An ROV lifts a magnetic crawler off the steel by this part, six of which are needed a year. Heights count from the underside of the base plate that carries it.

1. The ROV's parallel jaw is 50 mm wide and made for a 19 mm round bar.
2. The base is 5 mm thick, with two 19.3 mm holes, 120 mm apart. A TIG fillet round each leg, on top of the base, joins the two. Nothing may stand out below it.
3. A landing pad under the grip reaches a height of 17 mm. The jaw needs 50 mm between pad and grip, and 90 mm of width.
4. The grip's top stays below 110 mm.
5. Pull: 4.8 kN straight up, at the middle of the grip.
6. Seawater, with scraping by the jaw at every dive.

The jaw sets the section, so one 19 mm bar of 316 makes grip and legs together. Bending it needs no joint in the loaded corners, and bare stainless has no coating for the jaw to scrape off.

The legs stand 120 mm apart on centres, which leaves 101 mm between them. Bends of 30 mm radius on the centre line leave 60 mm of straight grip for the 50 mm jaw. The grip's centre is at 85 mm, so its underside clears the pad by 58.5 mm and its top is at 94.5.

Taken as a simple beam, the grip would see 4,800 x 120 / 4 = 144 N m. The stiff corners take about 49 of that even with hinged feet. The other 95 N m, over a section modulus of 673 mm³, make 141 MPa, below the yield of about 205.

The feet end 0.5 mm above the base's underside. The welds alone hold them in their loose holes. A 4 mm fillet has a throat of 2.8 mm, over 60 mm round the leg: half the pull makes 14 MPa there, and the 27 N m of a fully stiff foot would add 34.

The model, in CadQuery:

```python
"""Handle."""

import cadquery as cq

HANDLE_D = 19
HANDLE_HALF = 60
HANDLE_TOP = 85
HANDLE_BEND = 30
HANDLE_FOOT = 0.5

way = (
    cq.Workplane("XZ")
    .moveTo(-HANDLE_HALF, HANDLE_FOOT)
    .lineTo(-HANDLE_HALF, HANDLE_TOP - HANDLE_BEND)
    .tangentArcPoint((HANDLE_BEND, HANDLE_BEND))
    .lineTo(HANDLE_HALF - HANDLE_BEND, HANDLE_TOP)
    .tangentArcPoint((HANDLE_BEND, -HANDLE_BEND))
    .lineTo(HANDLE_HALF, HANDLE_FOOT)
)

handle = (
    cq.Workplane("XY", origin=(0, 0, HANDLE_FOOT))
    .center(-HANDLE_HALF, 0)
    .circle(HANDLE_D / 2)
    .sweep(way)
)

result = handle
```
